- Closes the front of a hand-launched survey aircraft that lands on its belly, carries the airspeed probe and lets in cooling air.
- Datum: the fuselage's front face, on the axis of its round socket.
- Fuselage face: 140 wide, from 58 below to 60 above the axis, with smooth outer lines to continue. Socket: 84.1 in diameter, 12 deep (19 at its crown), opening into the equipment bay.
- Probe: 6 in diameter, on the axis, with a 40 long body behind its shoulder. A 3 mm hose leaves its rear end for the bay.
- Cooling air: an opening of at least 250 mm², facing forward.
- Length ahead of the datum: 80 at most, without the probe.
- Loads: about 5 N of air pressure at 25 m/s; knocks and scraping on stubble.
- Outdoors, sun and showers. 2,000 a year.

The nose meets the stubble first, so it should dent, not crack. I mould it in bead foam, as a separate piece that the depot can cut off and replace.

It is 70 long. An 84 mm spigot, 10 long, centres it in the socket with 0.1 of play; its 3° taper helps it enter and leave the mould. One core from the joint side forms the hollow, 70 across at the mouth and narrowing forward. It stops 28 short of the tip. That solid foam holds the probe, which is glued into a 6.1 hole, and takes the knocks.

The air inlet is a slot 30 × 10, which gives 278 mm². It lies 16 below the probe, so 8 mm of foam remains between the two holes. Both run straight back into the hollow, along the mould's opening direction, so no slides are needed.

The part in CadQuery (millimetres):

```python
"""Nose cap, in its place on the aircraft: the nose points to -x, up is +z, and the brief's datum lies at x = 90, y = 0, z = 80."""

import math
import cadquery as cq

DRAFT = 1.5  # foam mouldings
BOND = 0.1  # play of a glued seat
HULL = [(20, 5, 75, 85, 2, 2), (24, 18, 64, 96, 2, 2), (36, 35, 49, 110, 2.1, 2.2), (60, 55, 33, 126, 2.4, 2.6),  # nose
        (90, 70, 22, 140, 2.7, 3), (130, 83, 13, 153, 3, 3.6), (200, 96, 6, 168, 3.4, 4.6), (300, 102, 5, 179, 3.7, 5),
        (430, 102, 5, 185, 4, 5), (640, 100, 5, 185, 4, 5), (740, 90, 14, 183, 3.8, 4.4), (850, 76, 34, 179, 3.5, 3.8),
        (975, 59, 56, 173, 3.4, 3.3), (1065, 48, 69, 168, 3.3, 3), (1150, 41, 80, 161, 3, 3), (1230, 32, 91, 153, 3, 3),
        (1265, 24, 98, 148, 3, 3), (1282, 14, 105, 143, 3, 3)]
NOSE_JOINT, NOSE_Z, SPIGOT_D, SPIGOT = 90, 80, 84, 10
INLET, INLET_Z = (30, 10), 64  # cooling air
PITOT_D = 6


def even(rows, count):
    """Rows on curves that pass through the given ones without overshoot, closer together toward both ends."""
    steps = [math.hypot(b[0] - a[0], max(abs(v - u) for u, v in zip(a[1:4], b[1:4]))) for a, b in zip(rows, rows[1:])]
    rates = [[(v - u) / h for u, v in zip(a, b)] for a, b, h in zip(rows, rows[1:], steps)]
    slopes = [rates[0], *([2 * p * q / (p + q) if p * q > 0 else 0 for p, q in zip(a, b)] for a, b in zip(rates, rates[1:])), rates[-1]]
    out = []
    for i in range(1, count - 1):
        share = i / (count - 1)
        s, k = sum(steps) * (share - 0.1 * math.sin(2 * math.pi * share)), 0
        while s > steps[k]:
            s, k = s - steps[k], k + 1
        t, h = s / steps[k], steps[k]
        out.append([(1 + 2 * t) * (1 - t) ** 2 * a + t * (1 - t) ** 2 * h * p + t * t * (3 - 2 * t) * b + t * t * (t - 1) * h * q
                    for a, b, p, q in zip(rows[k], rows[k + 1], slopes[k], slopes[k + 1])])
    return [rows[0], *out, rows[-1]]


def slope(angle):
    return math.tan(math.radians(angle))


def flank(x, half, bottom, top, above, below, side):
    """One side of a fuselage section from crown to keel, with draft outward from the middle plane."""
    mid, high, lean = (bottom + top) / 2, (top - bottom) / 2, half * slope(DRAFT)
    fine = []
    for k in range(401):
        t, n = k * math.pi / 400, above if k < 200 else below
        out = math.sin(t) ** (2 / n) if 0 < k < 400 else 0
        fine.append(cq.Vector(x, side * half * out, mid + (high - lean * out) * math.copysign(abs(math.cos(t)) ** (2 / n), math.cos(t))))
    run = [0]
    for a, b in zip(fine, fine[1:]):
        run.append(run[-1] + (b - a).Length)
    points = [fine[0]]
    for k in range(1, 12):
        s = run[-1] * k / 12
        i = sum(r <= s for r in run) - 1
        points.append(fine[i] + (fine[i + 1] - fine[i]) * ((s - run[i]) / (run[i + 1] - run[i])))
    points.append(fine[-1])
    ways = [cq.Vector(0, way * side * half, -lean).normalized() * (run[-1] / 12) for way in (1, -1)]
    return cq.Edge.makeSpline(points, tangents=ways, parameters=list(range(13)), scale=False)


def pod(rows, count):
    """A smooth body along x."""
    return cq.Solid.makeLoft([cq.Wire.assembleEdges([flank(*r, 1), flank(*r, -1)]) for r in even(rows, count)])


def hull():
    return cq.Workplane(obj=pod(HULL, 34))


def nose_rooms():
    room = (
        cq.Workplane(cq.Plane(origin=(NOSE_JOINT + SPIGOT, 0, NOSE_Z), xDir=(0, 1, 0), normal=(-1, 0, 0)))
        .circle(SPIGOT_D / 2 - 7)
        .extrude(52, taper=2 * DRAFT)
    )
    openings = (
        cq.Workplane("YZ", origin=(HULL[0][0], 0, 0))
        .pushPoints([(0, NOSE_Z)])
        .circle((PITOT_D + BOND) / 2)
        .pushPoints([(0, INLET_Z)])
        .slot2D(*INLET)
        .extrude(NOSE_JOINT - HULL[0][0])
    )
    return room.union(openings)


spigot = (
    cq.Workplane("YZ", origin=(NOSE_JOINT, 0, NOSE_Z))
    .circle(SPIGOT_D / 2)
    .extrude(SPIGOT, taper=2 * DRAFT)
)

cap = (
    hull()
    .intersect(cq.Workplane("YZ").rect(400, 400).extrude(NOSE_JOINT))
    .union(spigot)
    .cut(nose_rooms())
)

result = cap
```
